Half of a switch's drive box, this part lies against the last 690 V pole; x runs forward from the rotor axis, z from the pole's face, and the door shaft's axis lies along x on the split with the other half, at z = 18. It bears a driver with a 26 mm journal on the rotor axis, a crank with a 20 mm journal at x 14 to 17, a 17 mm hub leaving at the front, and two 4.4 mm spring pivots at y ±38.5, each pushed outward by up to 232 N. The driver's dog, 20 mm in radius and 45 degrees wide, sweeps from 157.5 to 247.5 degrees just above z = 2 and must be stopped at both ends with up to 2 J. Two M4 screws from the poles end here at (11.4, 35.7) and (-11.4, -35.7), and the last fuse chamber needs a wall to y ±50, out to x = 69.5 within y ±35 and to 66.7 beyond y ±38, where the fuse cover's rim reaches back to x = 67. Two interlock slides, 3 mm thick, pass through the floor at x 26.5 to 29.5, y ±43.7 to ±46.2, and go in with teeth that reach y ±48.2. The last pole's two pegs, 2.2 mm across and 1 mm high, enter the floor at (17.5, 42) and (-17.5, -42). The crank's arms, at x 17 to 21.6, need stops at y ±10.3, where they come down to z = 3.75. The other half brings four 5.6 mm spigots, 1.5 mm long, with 2.9 mm tapping screws through them, at (34.5, ±22) and (-28.5, ±23). Yearly need: 30,000.

Splitting the box on the shaft's axis makes every shaft bearing a pair of half bores, so crank, hub and pivots simply drop in. The case is moulded in flame-retardant glass-filled polyamide, because it also insulates the neighbouring pole. Its walls are 2 mm, and one runs forward to close the fuse chamber.

The half bores are 20.3, 17.3 and 4.6 mm across, which leaves 0.2 to 0.3 mm of play on the journals.

The dog's blow is the hard load. A wall 3 mm thick and 10 high runs round its path at 21.5 mm radius. The wall's ends are the stops, each backed by a 3 mm rib 24 mm long that carries the blow into the floor.

Hexagonal pockets 7.5 mm across flats hold the nuts for the M4 screws, seated 7.5 mm from the pole's face. Four bosses with 2.3 mm holes take tapping screws from the other half.

The model, in build123d:

```python
"""Mechanism case. The half next to the poles. It lies turned over, with its Y downward."""

from functools import cache
from math import cos, hypot, radians, sin
from build123d import *

CUT = Mode.SUBTRACT
DRAFT, WALL, PLAY = 0.6, 2, 0.2
CORNER = WALL / 2
AXIS_DEPTH = 33
HALF_HEIGHT = 50
POLE_TOP = 46.2
JOURNAL_R = 13
STACK_X = 11.4
STACK_Y = 35.7
STACK_HOLE_R = 2.25
NUT_SEAT = 7.5
PEGS, PEG_R, BLIND = [(-17.5, 42), (17.5, -42)], 1.2, 1.2
FOOT_START = 34
STEEL = 1.52
WALL_FRONT, RIM_BACK, RIM_STEP = 69.5, 67, 35
ROTOR_TURN = 45
CASE = 18
CASE_FRONT = 39
NOSE_R = 8.5
NOSE_END = 51
TURN = 90
GEAR_BACK = 14
HUB_R = 10
ARM_BACK, ARM_FRONT, CRANK_R, EYE_R, PIVOT_Y, PIVOT_R, PIVOT_END = 17, 21.6, 14.5, 4, 38.5, 2.2, 32.5
THROW = CRANK_R * sin(radians(TURN / 2))
DOG_R = 20
DOG_ANGLE = 45
DOG_ROOM_R = 21.5
DOG_WALL = 3
DOG_WALL_HEIGHT = 10
DOG_RIB_R = 17.5
DOG_RIB = 24
DOG_COLLAR_R = 15.5
CASE_SCREWS = [(34.5, 22), (34.5, -22), (-28.5, 23), (-28.5, -23)]
LID_SPIGOT = (2.8, 1.5)
SLIDE_X = 26.5
SLIDE = 3
SLIDE_Y = 43.7
SLIDE_TOOTH = 2


def level(z):
    return Plane.XY.offset(z)


def span(x0, x1, y0, y1, mode=Mode.ADD):
    Polygon((x0, y0), (x1, y0), (x1, y1), (x0, y1), align=None, mode=mode)


def paired(points):
    """The points, followed by their mirror images in the X axis."""
    return [*points, *((x, -y) for x, y in reversed(points))]


def discs(places, radius, mode=Mode.ADD):
    with Locations(*places):
        Circle(radius, mode=mode)


def drafted(amount, mode=Mode.ADD, angle=DRAFT, radius=0):
    """Extrudes the pending sketch along Z, narrowing by the mould's draft; a radius rounds its far end."""
    solids = []
    for prism in extrude(amount=amount, mode=Mode.PRIVATE).solids():
        faces = prism.faces().sort_by(Axis.Z, reverse=amount < 0)
        prism = prism.draft(faces[1:-1], Plane(faces[0].center(), z_dir=(0, 0, amount)), angle)
        end = prism.faces().sort_by(Axis.Z, reverse=amount < 0)[-1]
        solids.append(prism.fillet(radius, end.edges()) if radius else prism)
    add(solids, mode=mode)


def polar(radius, angle):
    return radius * cos(radians(angle)), radius * sin(radians(angle))


def sector(radius, middle, angle):
    with BuildSketch() as pie:
        Circle(radius)
        Polygon((0, 0), *(polar(2 * radius, middle + n * angle / 2) for n in (-1, 0, 1)), align=None, mode=Mode.INTERSECT)
    return pie.sketch


SLEEVES = paired([(-STACK_X, STACK_Y), (STACK_X, STACK_Y)])
STACK_NUTS = SLEEVES[::-2]


def chamber_wall(start):
    """The outline of a wall of the fuse chamber, forward of start."""
    return [(start, HALF_HEIGHT), (RIM_BACK - 0.3, HALF_HEIGHT), (RIM_BACK - 0.3, RIM_STEP + 3), (WALL_FRONT, RIM_STEP)]


@cache
def case_body():
    with BuildPart() as body:
        with BuildSketch(level(CASE)) as outline:
            back = STEEL - AXIS_DEPTH
            Polygon(*paired([(-AXIS_DEPTH, FOOT_START - PLAY), (back, FOOT_START - PLAY), (back, HALF_HEIGHT), (CASE_FRONT, HALF_HEIGHT)]), align=None)
            fillet(outline.vertices().group_by(Axis.X)[-1], 2)
        drafted(-CASE)
    return body.part


@cache
def case_half():
    """What the two halves of the mechanism case share; they part on the shaft's axis."""
    with BuildPart() as half:
        add(case_body())
        with BuildSketch(level(CASE)) as rooms:  # bearing rib, pivot posts and bosses
            top, back = HALF_HEIGHT - WALL, WALL - AXIS_DEPTH
            Polygon(*paired([(back, 29.5), (back + STEEL, 32), (back + STEEL, top), (GEAR_BACK + 0.4, top)]), align=None)
            span(ARM_BACK - PLAY, CASE_FRONT - WALL, -top, top)
            discs(CASE_SCREWS, 4.3, CUT)
            fillet(rooms.vertices(), CORNER + 0.3)
            with Locations(*paired([(PIVOT_END - 0.5, PIVOT_Y)])):
                RectangleRounded(4, 8, 0.8, mode=CUT)
        drafted(WALL - CASE, CUT, radius=CORNER)
        with BuildSketch(level(WALL)):  # flat seat for the driver's flange
            Circle(JOURNAL_R + 1.15)
        extrude(amount=CORNER, mode=CUT)
        with BuildSketch(level(WALL)):  # stops for the crank's arms
            span(ARM_BACK - 1, ARM_FRONT, THROW - 3, THROW + 3)
            mirror(about=Plane.XZ)
        extrude(amount=CASE - WALL - THROW - EYE_R - 0.07)
        with BuildSketch(level(CASE)):  # lugs for an auxiliary switch
            with Locations(*paired([(28, HALF_HEIGHT)])):
                Rectangle(4, 3)
        extrude(amount=-WALL)
        with BuildSketch(level(CASE)):  # low boss round the hub
            Polygon((CASE_FRONT - 1, 5), (CASE_FRONT + 1, 5), (CASE_FRONT + PLAY, 15), (CASE_FRONT - 1, 15), align=None)
        revolve(axis=Axis((0, 0, CASE), (-1, 0, 0)), revolution_arc=180)
        for start, end, radius, places in ((GEAR_BACK, ARM_BACK, HUB_R + 0.15, [0]), (PIVOT_END, NOSE_END, NOSE_R + 0.15, [0]),
                                           (GEAR_BACK + PLAY, PIVOT_END + PLAY, PIVOT_R + 0.1, [PIVOT_Y, -PIVOT_Y])):
            with BuildSketch(Plane.YZ.offset(start)):
                discs([(y, CASE) for y in places], radius)
            extrude(amount=end - start, mode=CUT)
    return half.part


WALL_FACE = Plane((CASE_FRONT - WALL, 0, WALL)).rotated((0, DRAFT, 0))


def dog_stops():
    """A wall round the path of the driver's dog; its ends stop the dog, and ribs back them."""
    middle, swing = 180 + ROTOR_TURN / 2, DOG_ANGLE + ROTOR_TURN
    path = sector(DOG_ROOM_R, middle, swing)
    with BuildPart() as stops:
        with BuildSketch(level(WALL)) as plan:
            offset(path, DOG_WALL)
            add(path, mode=CUT)
            fillet(plan.vertices().filter_by(lambda v: abs(hypot(v.X, v.Y) - DOG_ROOM_R) < 0.1), CORNER + 0.3)
            Circle(DOG_RIB_R, mode=CUT)
            for side in (1, -1):
                with PolarLocations(DOG_RIB_R, 1, middle + side * swing / 2), Locations((0, side * DOG_RIB / 2)):
                    Rectangle(DOG_WALL, DOG_RIB)
        drafted(DOG_WALL_HEIGHT)
        with BuildSketch():
            Circle(HALF_HEIGHT)
        extrude(amount=WALL)
        fillet(stops.faces().filter_by(Plane.XY).sort_by(Axis.Z)[1].inner_wires().edges(), CORNER)
        split(bisect_by=level(WALL))
        with BuildSketch(level(WALL)):  # the floor stays flat under the dog and its collar
            add(sector(DOG_R + 0.3, middle, swing))
            Circle(DOG_COLLAR_R + 2 * PLAY)
        drafted(WALL, CUT, -DRAFT)
    return stops.part


with BuildPart() as case:
    add(case_half())
    with BuildSketch():  # closes the second fuse chamber
        Polygon(*paired([(CASE_FRONT - 1, 47), (CASE_FRONT + 1, 47), *chamber_wall(CASE_FRONT + 1)]), align=None)
    add(extrude(amount=WALL, mode=Mode.PRIVATE).split(WALL_FACE, Keep.BOTTOM))
    with BuildSketch(level(WALL)):  # pockets for the stack nuts
        discs(STACK_NUTS, 5.7)
    drafted(NUT_SEAT + 1)
    with BuildSketch(level(CASE)):
        with Locations(*STACK_NUTS):
            RegularPolygon(3.75, 6, major_radius=False, rotation=30)
    drafted(NUT_SEAT - CASE, CUT)
    with BuildSketch(level(NUT_SEAT)):
        discs(STACK_NUTS, STACK_HOLE_R + 0.1)
    drafted(-NUT_SEAT, CUT)
    add(dog_stops())
    with BuildSketch():
        Circle(JOURNAL_R + PLAY)
        span(SLIDE_X - PLAY, SLIDE_X + SLIDE + PLAY, SLIDE_Y - PLAY, POLE_TOP + 1)
        mirror(about=Plane.XZ)
    extrude(amount=WALL, mode=CUT)
    with BuildSketch():
        discs([(x, -y) for x, y in PEGS], PEG_R)
    extrude(amount=BLIND, mode=CUT)
    with BuildSketch(level(CASE)):  # ways in for the interlock's teeth
        span(SLIDE_X - 2 * PLAY, SLIDE_X + SLIDE + 2 * PLAY, POLE_TOP, POLE_TOP + SLIDE_TOOTH + 2 * PLAY)
        mirror(about=Plane.XZ)
    drafted(-CASE, CUT)
    with BuildSketch(level(CASE)):
        discs(CASE_SCREWS, LID_SPIGOT[0] + 0.05)
    extrude(amount=-LID_SPIGOT[1] - PLAY, mode=CUT)
    with BuildSketch(level(CASE)):
        discs(CASE_SCREWS, 1.15)
    extrude(amount=-11.5, mode=CUT)
    with BuildSketch():
        discs(CASE_SCREWS, 2.9)
    drafted(5, CUT)

result = case.part
```
